- Fixed axle for one wheel of a 10 t machinery skate. It is fitted and removed from outside.
- Datum: the inner wall's spot face for the sleeve, distances outward.
- Inner wall: 35 mm seat from −5 to 0, M30 × 1.5 thread from −14.5 to −5.
- A loose sleeve, bore 35.2 mm, from 0 to 51.5; the wheel bearing, bore 40 mm, from 51.5 to 101.5. Both must be clamped against the wall.
- Side plate: 48 mm bore from 124.5 to 136.5. Nothing may stand out of it.
- Supports react with up to 20 kN at the inner seat and 24 kN at the side plate; thrust along the axle is 16.3 kN. The axle doesn't turn.
- Tightening torque 200 N·m.
- 1,200 a year.

Fitting from outside fixes the order of diameters: M30 thread, then 35, 40 and 48 mm, each larger than the last. The step from 40 to 48 mm presses bearing and sleeve against the wall.

The weakest place is where the 35 mm shank ends, 55 mm from the middle of the inner seat. There 20 kN × 55 mm = 1.1 kN·m gives 32 × 1.1 × 10⁶ / (π × 35³) = 261 MPa. S355, which yields at 335 MPa in a bar this thick, would leave a factor of only 1.3 under a load that changes with every start and turn, so I turn the axle from tempered 42CrMo4.

The three seats are ground 0.02 mm under size, to slide in. A 45° cone joins shank and bearing seat, and a relief 2.5 mm long ends the thread.

The axle is 149.5 mm long and stops 2 mm inside the side plate's face. With no room for an outside hexagon, it has a broached 17 mm socket, 12 mm deep.

The part in FreeCAD (millimetres):

```python
"""Axle. z = 0 is its threaded tip, 15 mm inward of the spot face, and z points outward. HALF_W, INNER_X and WHEEL_X count from the skate's middle."""

import math

import FreeCAD as App
import Part
from FreeCAD import Vector

LEAD_IN = 0.5
HALF_W = 275
INNER_X = 124
WHEEL_X = 170  # inner face
CORE_WEB = 20
WHEEL_BEARING = (40, 75, 50)  # sealed double-row taper roller unit, in the middle of the tread
WHEEL_CLIP_AT = CORE_WEB + WHEEL_BEARING[2]
SHAFT_PLAY = 0.02  # g6 under inner rings that stand still
AXLE_HEAD_D = 48  # in the side plate; it shoulders the bearing, so the outer end is larger
AXLE_D = 35  # in the inner wall
SLEEVE_FACE = (44, 0.5)  # spot face on the inner wall, square to the seat
AXLE_X = INNER_X - SLEEVE_FACE[1]
AXLE_L = HALF_W - 2 - AXLE_X
AXLE_THREAD = (30, 1.5, 8)  # M30 x 1.5 and its length; 200 N m clamp bearing and sleeve to the inner wall
AXLE_RELIEF = (27.7, 2.5)
AXLE_SOCKET = (17, 12)  # across flats, depth
AXLE_PILOT = (17.5, 17)  # drilled for the broach
AXLE_STEP = WHEEL_X + CORE_WEB + 1 - AXLE_X  # the cone up to the bearing's seat begins here
AXLE_SHOULDER = WHEEL_X + WHEEL_CLIP_AT - AXLE_X


def turned(*outline):
    """Half section (radius, height) of a round piece."""
    points = [Vector(r, 0, z) for r, z in outline]
    return Part.Face(Part.makePolygon(points + points[:1]))


def axle_profile(stock=0):
    """Diameters and heights from the threaded tip on; stock is left a side on the three seats."""
    thread, pitch, length = AXLE_THREAD
    shank, seat, head = (d - SHAFT_PLAY + 2 * stock for d in (AXLE_D, WHEEL_BEARING[0], AXLE_HEAD_D))
    start, step, edge = length + AXLE_RELIEF[1], AXLE_STEP + stock, LEAD_IN + stock
    return [(thread - 2 * pitch, 0), (thread, pitch), (thread, start), (shank - 2 * edge, start), (shank, start + edge), (shank, step), (seat, step + (seat - shank) / 2),
            (seat, AXLE_SHOULDER), (head - 2 * edge, AXLE_SHOULDER), (head, AXLE_SHOULDER + edge), (head, AXLE_L)]


section = turned((0, 0), *[(d / 2, z) for d, z in axle_profile()], (0, AXLE_L))
axle = section.revolve(Vector(0, 0, 0), Vector(0, 0, 1), 360)
axle = axle.makeChamfer(LEAD_IN, [e for e in axle.Edges if e.CenterOfMass.z > AXLE_L - 0.01])

relief_at = Vector(0, 0, AXLE_THREAD[2])
relief = Part.makeCylinder(AXLE_THREAD[0] / 2, AXLE_RELIEF[1], relief_at)
relief = relief.cut(Part.makeCylinder(AXLE_RELIEF[0] / 2, AXLE_RELIEF[1], relief_at))
axle = axle.cut(relief)

axle = axle.cut(Part.makeCylinder(AXLE_PILOT[0] / 2, AXLE_PILOT[1], Vector(0, 0, AXLE_L - AXLE_PILOT[1])))

corner_r = AXLE_SOCKET[0] / 2 / math.cos(math.pi / 6)
corners = [Vector(corner_r * math.cos(i * math.pi / 3), corner_r * math.sin(i * math.pi / 3), AXLE_L) for i in range(6)]
socket = Part.Face(Part.makePolygon(corners + corners[:1])).extrude(Vector(0, 0, -AXLE_SOCKET[1]))
axle = axle.cut(socket).removeSplitter()

result = axle
Part.show(result)
```
